This member joins a bicycle's bottom-bracket shell to the forged end that holds the rear axle, one on each side. Measure from the shell's centre: s rearward towards the axle, x outward.

- Front neighbour: shell of 40 mm outside diameter, 68 mm wide, its axis along x. The member's centre line meets that axis at x = 17.
- Rear neighbour: a forged steel ball, 18 mm in diameter, centred at s = 370, x = 62.5.
- A 12 mm cross tube is welded between the two members at s = 55.
- Keep clear of the tyre (half-width 12.5 mm, widest at s = 83 or more) and the chainring (inner face at x = 43.7, out to s = 92).
- Worst load: 1,640 N of compression from the chain on the drive side, plus bending from the frame.
- The shell end is 65 mm lower than the axle. Rain and salt.
- 40,000 a year. A common part for both sides is preferred.

The line between the two neighbours is straight and misses both tyre and chainring, so a plain tube will do, with no bending or tapering. I use S355 steel, which welds to the shell and needs no heat treatment. An 18 mm outside diameter matches the ball and leaves more than 5 mm to the tyre and about 6 mm to the ring.

With a 1.5 mm wall the section is 78 mm², so the chain's 1,640 N gives 21 MPa. Frame bending adds much more, and the mitred end needs a pedalling test.

The rear end is sawn square, 5 mm from the ball's centre. Its inner edge rests on the ball and leaves a groove for the weld. The front end is mitred with a 40 mm hole saw. A 3 mm hole, 30 mm from the front end of the centre line, lets out weld gas and water. It passes through both walls, so it faces down on either side of the bicycle and one part serves both. Powder coat follows welding. It does not reach the bore, and an open upper mouth would let rain and salt in; up to about 1.5 mm of water can stand between the hole and the shell. So after coating, the bore is sprayed with cavity wax through the hole, and the frame is tipped to let the wax run to both ends. A soft push-in plug then closes the upper 3 mm mouth. The lower one is wiped clear of wax and left open; what water still stands by the shell lies on wax.

The part in OpenSCAD (millimetres):

```openscad
// Chainstay. The origin is the centre of the ball at the rear end; z runs forward along the tube to the shell's axis, and x points outward.

$fn = 96;

BRACKET_Y = 410;
BRACKET_DROP = 65;
SHELL_D = 40;
CHAINSTAY_D = 18;
CHAINSTAY_WALL = 1.5;
CHAINSTAY_START = 45;
CHAINSTAY_X = 17;
PLATE = 5;
REAR_SPACING = 120;
DRAIN = 3;

eps = 0.01;

END_X = (REAR_SPACING + PLATE) / 2;

// The stay runs from beside the rear axle to the bracket, closing in sideways
run = norm([BRACKET_Y, BRACKET_DROP]) - CHAINSTAY_START;
inward = END_X - CHAINSTAY_X;
length = norm([run, inward]);

// How far from the centre of a ball of its own diameter a square-cut tube sits.
function seated(d, wall) = sqrt(wall * (d - wall));

start = seated(CHAINSTAY_D, CHAINSTAY_WALL);

// The bracket shell's axis is square to the bike, so it leans in the tube's frame
module shell() {
    translate([0, 0, length])
        rotate([0, atan2(run, -inward), 0])
            cylinder(d = SHELL_D, h = 90, center = true);
}

// Through both walls, so that one part serves both sides; the upper mouth is plugged after coating and waxing
module drain() {
    translate([0, 0, length - 30])
        rotate([90, 0, 0])
            cylinder(d = DRAIN, h = 2 * CHAINSTAY_D, center = true);
}

// A straight tube along z with its mitre and drain hole
difference() {
    translate([0, 0, start])
        cylinder(d = CHAINSTAY_D, h = length - start);
    translate([0, 0, start - eps])
        cylinder(d = CHAINSTAY_D - 2 * CHAINSTAY_WALL, h = length - start + 2 * eps);
    shell();
    drain();
}
```
